Four of these hold a piano bench's cushion down in its wooden frame, 80,000 a year. Each sits in the corner between a rail's upright inner face and the underside of the cushion, whose board is covered there by 1.5 mm of cloth and hem, and its upper face must not stand above the rail's ledge, on which the cushion rests. The sitter's weight goes straight to the ledge, so the only load comes when someone lifts the whole bench, about 94 N, by its cushion; the piece is out of sight.

With about 24 N on each piece, stiffness in handling matters more than strength. A small angle in 1.5 mm DC01 is enough, made in a progressive die and zinc plated.

Both legs are 22 mm long and 36 mm wide, with two 4.5 mm holes each, 20 mm apart and 10 mm from the outer corner. As the legs are alike, either can go on the rail. Two screws to a leg keep the bracket from turning while the cushion is screwed on from below.

The holes' edges lie well clear of the 1.5 mm inner bend radius, so bending doesn't pull them oval. They suit 4 mm pan head wood screws with 0.5 mm to spare, which lets the upper leg be set flush with the ledge. The free corners are rounded 3 mm, as hands reach under the seat.

The part in OpenSCAD (millimetres):

```openscad
// Board bracket, drawn upside down: the leg on z = 0 is the upper one, under the cushion.

$fn = 96;

ANGLE_T = 1.5;
ANGLE_W = 36;
ANGLE_LEG = 22;
ANGLE_HOLE = 10;
ANGLE_PITCH = 20;
SCREW_HOLE = 4.5;
SHEET_CORNER = 3;
BEND_R = 2 * ANGLE_T;
eps = 0.01;

// Quarter arc about the centre of the bend
function bend_arc(r, from, to) = [
    for (i = [0 : $fn / 4])
        let (a = from + (to - from) * i / ($fn / 4))
            [BEND_R + r * cos(a), BEND_R + r * sin(a)]
];

ANGLE_PROFILE = concat(
    bend_arc(BEND_R, 180, 270),
    [[ANGLE_LEG, 0], [ANGLE_LEG, ANGLE_T]],
    bend_arc(BEND_R - ANGLE_T, 270, 180),
    [[ANGLE_T, ANGLE_LEG], [0, ANGLE_LEG]]
);

// The angle, with its bend rounded outside and inside
module angle() {
    rotate([90, 0, 90])
        linear_extrude(ANGLE_W, center = true)
            polygon(ANGLE_PROFILE);
}

// Flat outline of one leg, bend at y = 0
module leg_outline() {
    difference() {
        // Free corners of both legs
        hull() {
            translate([-ANGLE_W / 2, -eps])
                square([ANGLE_W, 1]);
            for (side = [-1, 1])
                translate([side * (ANGLE_W / 2 - SHEET_CORNER), ANGLE_LEG - SHEET_CORNER])
                    circle(r = SHEET_CORNER);
        }

        // Two screw holes in each leg
        for (side = [-1, 1])
            translate([side * ANGLE_PITCH / 2, ANGLE_HOLE])
                circle(d = SCREW_HOLE);
    }
}

intersection() {
    angle();

    translate([0, 0, -eps])
        linear_extrude(ANGLE_LEG + 2 * eps)
            leg_outline();

    translate([0, ANGLE_LEG + eps, 0])
        rotate([90, 0, 0])
            linear_extrude(ANGLE_LEG + 2 * eps)
                leg_outline();
}
```
